This housing closes the motor end of a robot joint drive, 60 mm in diameter, and holds the stator round a rotor with an air gap of only 0.6 mm; five drives a figure make 500 a year. From its joint with the gear housing, a gear ring of 50 diameter stands 3 into it, the stator (49.95 diameter, 0.25 N m), which is glued in, lies from 12.5 to 20.5 with windings of 46.8 diameter out to 24.5, and the rotor's rear bearing, 4 × 9 × 4, ends at 29.5 and is pushed rearward by a 25 N spring, so its outer ring must slide. Four M2.5 threads wait in the gear housing on a circle of 55, and a driver board behind needs two M2 threads 36 apart and a way for the motor's leads, 2.5 thick.

The air gap decides how this is made. It is turned from aluminium bar, with the stator's seat and the bearing's seat cut in one chucking so that they share an axis, then anodised with the seats masked.

One bore of 50 centres the housing on the gear ring and takes the stator. It steps to 48 at 20.5 deep, and that shoulder sets the stator's place while the windings still clear it. The rear wall is 5 thick. Its bearing seat is 9.00 to 9.015, so the outer ring slides, and a lip round a 7.5 hole takes the spring's thrust.

The wall is 5, and the 2.9 holes for the long M2.5 screws run down its middle with about 1 mm on each side. That suffices because the motor's reaction is only 0.25 N m. Both M2 holes go right through the rear wall, so they can be tapped for their full depth. A 5.5 hole passes the leads.

CAD program (build123d, mm):

```python
"""Motor housing. Its joint with the gear housing lies at z = 38.5, and z runs rearward."""

from build123d import *

ADD = Mode.ADD
CUT = Mode.SUBTRACT
CLEAR = {2: 2.4, 2.5: 2.9, 3: 3.4, 4: 4.5, 5: 5.5, 6: 6.6, 8: 9}
MOD_D = 60
MOD_SPLIT = 38.5
MOD_WEB = 64
MOD_BACK = 69
TIE_PCD = 55
DRIVER_PCD = 36
SPLINE_D = 50
STACK_Z = 51
STACK = 8
DRIVER_Z = 75
LEAD_HOLE_X = -19
RING_SLIP = 0.01
HERE = Location()


def lift(z):
    return Pos(0, 0, z)


def circle_of(place, pcd, count, start=0):
    return [place * Rot(0, 0, start + 360 * k / count) * Pos(pcd / 2, 0, 0) for k in range(count)]


def each(places):
    return places if isinstance(places, list) else [places]


def boss(d, z0, z1, at=HERE, mode=ADD):
    with Locations(*(p * lift((z0 + z1) / 2) for p in each(at))):
        Cylinder(d / 2, abs(z1 - z0), mode=mode)


def bore(d, z0, z1, at=HERE):
    boss(d, z0, z1, at, CUT)


def turned(profile, mode=ADD):
    """A section of (diameter, z) corners, or (diameter, z, chamfer), revolved about z."""
    corners, points = [Vector(p[0] / 2, p[1]) for p in profile], []
    for k, (p, c) in enumerate(zip(profile, corners)):
        points += [c + (n - c).normalized() * p[2] for n in (corners[k - 1], corners[(k + 1) % len(corners)])] if len(p) > 2 else [c]
    with BuildSketch(Plane.XZ) as sketch:
        with BuildLine():
            Polyline(*points, close=True)
        make_face()
    revolve(sketch.sketch, Axis.Z, mode=mode)


SHAFT_BEARING = (4, 9, 4)
SHAFT_SEAT = SHAFT_BEARING[1] + RING_SLIP
TIE_SCREWS = circle_of(lift(MOD_BACK), TIE_PCD, 4, 45)
DRIVER_SCREWS = circle_of(lift(DRIVER_Z + 3), DRIVER_PCD, 2, 90)

seat, floor = SHAFT_SEAT, MOD_WEB + SHAFT_BEARING[2]
with BuildPart() as housing:
    turned([(SPLINE_D, MOD_SPLIT, 0.3), (MOD_D, MOD_SPLIT, 0.5), (MOD_D, MOD_BACK, 0.3), (7.5, MOD_BACK), (7.5, floor), (seat, floor), (seat, MOD_WEB, 0.3),
            (48, MOD_WEB), (48, STACK_Z + STACK), (SPLINE_D, STACK_Z + STACK)])
    bore(CLEAR[2.5], -40, 0, TIE_SCREWS)
    bore(2, MOD_WEB - DRIVER_Z - 3, 0, DRIVER_SCREWS)
    bore(5.5, MOD_WEB, MOD_BACK, Pos(LEAD_HOLE_X, 0))  # way for the phase leads

result = housing.part
```
